- Carries the brand mark on the lid of a desktop scanner.
- Sits in a flat-bottomed recess in the lid, 30.4 mm square with 0.7 mm corner radii and about 0.65 mm deep.
- Must not stand above the lid's surface, where sleeves and cloths would catch its edge.
- Sees indoor light, fingers and office cleaners; carries no load.
- Must go in by hand without trimming, and look centred.
- 200,000 a year.

A flat mark in a shallow recess needs no moulding: it is die-cut from PET sheet, which stands wiping, and is stuck down. At 30 mm square it has 0.2 mm of room on every side, enough to drop in by hand and too little to look crooked. The corners have a 0.5 mm radius, 0.2 mm less than the recess, so the gap stays even round them. The sheet is 0.5 mm thick and its adhesive film 0.05 mm, so it lies about 0.1 mm below the lid's surface, out of reach of a cloth.

The part in CadQuery (millimetres):

```python
"""Badge."""

import cadquery as cq

BADGE = 30

width = BADGE
length = BADGE
t = 0.5
r = 0.5

result = (
    cq.Workplane("XY")
    .box(width, length, t, centered=(True, True, False))
    .edges("|Z")
    .fillet(r)
)
```
